- Holds three push buttons, the stop button in the middle, upright on a robot's top plate.
- Buttons: 16 mm panel type with M16 nuts 19 mm across flats. Bodies and pins reach 34 mm below the panel's face.
- Datum: the plate's top face at the stop button's lead hole. The other two lead holes lie 31 mm ahead and 31 mm behind. Each button stands over its hole, and its lead comes straight up.
- Plate threads: M3, both 25.5 mm outboard of the row; one 13 mm ahead of the datum, one 18 mm behind it.
- A computer housing stands 19 mm inboard, its low feet 5.5 mm, and the plate's edge is 54 mm outboard.
- Somebody in a hurry may press any button with 60 N.
- Quantity: 1,500 a year, for indoor use.

The buttons need 34 mm below their panel and a spanner on their nuts, so the bracket is a shelf open on the inboard side. It is 2.28 mm S235, laser cut and bent.

- **Shelf.** 21 × 84 mm, with its top 44 mm above the plate; that leaves 10 mm under the pins for the leads. Three 16.2 mm holes stand 31 mm apart.
- **Legs.** Two, each 16 mm wide, stand outboard of the row, clear of the nuts. Their feet turn outward, where a driver reaches the M3 screws from above.
- **Strength.** The worst press is on the front button, 18 mm beyond the nearer leg. With the legs 31 mm apart, 60 N puts 60 × 49/31 = 95 N on that leg. About 19 mm from the foot's bend this makes 1.8 N m on a 16 × 2.28 mm section: some 130 MPa. The 4.8 mm left beside the stop button's hole takes 0.63 N m: about 150 MPa. Yield is 235 MPa.

The model, in CadQuery:

```python
"""Button bracket.

Its feet stand on z = 0, the plate's top face, and the brief's datum lies at x = 140, y = 23. Outboard is +x, and ahead is -y.
PLATE_TOP and BUTTON_Z are heights over the floor.
"""

import cadquery as cq

THICK = 2.28
THICK_R = 2.3
PLATE_TOP = 237
BUTTON_X, BUTTON_YS, BUTTON_Z, BUTTON_LEG_X, BUTTON_LEG_YS = 140, (-8, 23, 54), 281, 157, (10, 41)
CLEAR = {2: 2.4, 2.2: 2.5, 2.5: 2.9, 3: 3.4, 4: 4.5, 5: 5.5, 6: 6.6, 8: 9}  # clearance holes, ISO 273


def bent_leg(y):
    """A leg centred at that y: a bent sheet from under the buttons down to its foot."""
    return (
        cq.Workplane("XZ", origin=(0, y, 0))
        .moveTo(start, top)
        .lineTo(leg - THICK_R, top)
        .tangentArcPoint((leg, top - THICK_R), relative=False)
        .lineTo(leg, THICK + THICK_R)
        .tangentArcPoint((BUTTON_LEG_X + THICK_R, 0), relative=False)
        .lineTo(BUTTON_LEG_X + 14, 0)
        .lineTo(BUTTON_LEG_X + 14, THICK)
        .lineTo(BUTTON_LEG_X + THICK_R, THICK)
        .tangentArcPoint((BUTTON_LEG_X, THICK + THICK_R), relative=False)
        .lineTo(BUTTON_LEG_X, top - THICK_R)
        .tangentArcPoint((leg - THICK_R, top + THICK), relative=False)
        .lineTo(start, top + THICK)
        .close()
        .extrude(8, both=True)
    )


BUTTON_SCREWS = [(BUTTON_LEG_X + 8.5, y) for y in BUTTON_LEG_YS]

top, leg, start = BUTTON_Z - PLATE_TOP - THICK, BUTTON_LEG_X - THICK, BUTTON_X + 10

part = (
    cq.Workplane("XY", origin=(BUTTON_X, (BUTTON_YS[0] + BUTTON_YS[-1]) / 2, top))
    .rect(21, BUTTON_YS[-1] - BUTTON_YS[0] + 22)
    .extrude(THICK)
    .edges("|Z")
    .fillet(9)
)
part = part.cut(
    cq.Workplane("XY", origin=(0, 0, top))
    .pushPoints([(BUTTON_X, y) for y in BUTTON_YS])
    .circle(16.2 / 2)
    .extrude(THICK)
)
for y in BUTTON_LEG_YS:
    part = part.union(bent_leg(y))
part = part.cut(cq.Workplane("XY").pushPoints(BUTTON_SCREWS).circle(CLEAR[3] / 2).extrude(THICK))

result = part
```
